- One half of the cargo floor beside a delivery van's loading door; its twin covers the other half.
- Datum: the van's centre line, above the middle of the front supporting beam.
- Support: two cross-beams, 60 mm wide with flat tops, centred at y = 0 and 490. Neighbouring boards share both beams.
- Outer limit: a body rail's inner face at x = 748.6. The gap there is caulked.
- An M10 lashing bolt passes down at x = 690, y = 45 into a block on the frame, which takes the lashing's pull.
- Load: a trolley wheel with 1.75 kN anywhere.
- The finished floor may stand no more than 20 mm above the beams.
- Wet shoes, grit and frost. 100 a year.

Between the beams this board spans 430 mm free. Birch plywood 16 mm thick is stiff for its weight, takes glue on the beams, and is routed to outline without special tooling.

A wheel in mid-span makes 1.75 kN × 430/4 = 188 N·m. If 300 mm of width works, that is 15 MPa. At the centre seam only half of that width helps, so the stress is 29 MPa. Birch plywood bears about 40 MPa along its face grain, but only about 34 MPa across it, so the face grain must run from beam to beam; the drawing doesn't show its direction yet.

The board measures 743 × 489 mm. It ends on the middle of each beam, half a millimetre short, so that the next board gets its own 30 mm of seat. A 5 mm gap at the body rail leaves room for sealant.

The lashing hole is 16 mm for an M10 bolt, which allows for a frame that has moved in welding. With only that hole, the board turned over fits the other half. Paint seals faces and edges. Plain paint is slippery under wet shoes and in frost, though, so before the board is fitted, quartz sand of 0.2 to 0.4 mm is strewn into a wet coat of paint on its upper face, and the top coat goes over it to hold the grains. On the twin that is the opposite face, so of the 100 boards a year, 50 get their sand on one face and 50 on the other. The floor then stands about 17 mm above the beams, within the 20 mm allowed.

CAD program (FreeCAD, mm):

```python
"""Floor door. Here the middle of the front supporting beam is at y = 1640, not 0, and z = 0 is the board's middle plane."""

import math
import FreeCAD as App
import Part
from FreeCAD import Vector

SKIN = 2
BOND = 0.15  # bond line, drawn thin and even; on the van it takes up what the frame strays, and is an elastic bead where plastic meets metal
SKIN_LINING = SKIN + BOND
CREASE = (850, 882)
WAIST = (872, 1377)
SHOULDER = (782, 1865)
WAIST_R = 4000
BEAM = (60, 120, 3)
BEAM_Y = (-400, 500, 1030, 1640, 2130, 3040)
LASHING_BLOCK = (30, 30)
LASHING_X = 690
LASHING_BEAMS = (1, 3, 4, 5)
LASHING_Y = [BEAM_Y[k] + (BEAM[0] + LASHING_BLOCK[1]) / 2 for k in LASHING_BEAMS]
CAGE = (40, 40, 2.5)
WAIST_RAIL = (65, 40, 3)
FLANK_LEAN = [math.atan2(b[0] - a[0], b[1] - a[1]) for a, b in ((CREASE, WAIST), (WAIST, SHOULDER))]
CROWN_LEG = WAIST_R * math.tan((FLANK_LEAN[0] - FLANK_LEAN[1]) / 2)
CROWN_X = WAIST[0] - CROWN_LEG * math.sin(FLANK_LEAN[0]) + WAIST_R * (1 - math.cos(FLANK_LEAN[0]))  # the flank's widest line
CAGE_X = CROWN_X - SKIN_LINING - WAIST_RAIL[0] - CAGE[0] / 2
HOLD_X = CAGE_X - CAGE[0] / 2
FLOOR = 16
FLOOR_GAP = 5

start = BEAM_Y[3]
end = BEAM_Y[4]

eyes = [(LASHING_X, y, 16) for y in LASHING_Y if start < y < end]

# the upper face, at +z, has quartz sand under its top coat; on the twin, which is turned over, it is the face at -z
result = Part.makeBox(HOLD_X - FLOOR_GAP - 0.5, end - start - 1, FLOOR, Vector(0.5, start + 0.5, -FLOOR / 2))
for x, y, diameter in eyes:
    result = result.cut(Part.makeCylinder(diameter / 2, FLOOR + 2, Vector(x, y, -FLOOR / 2 - 1)))

Part.show(result)
```
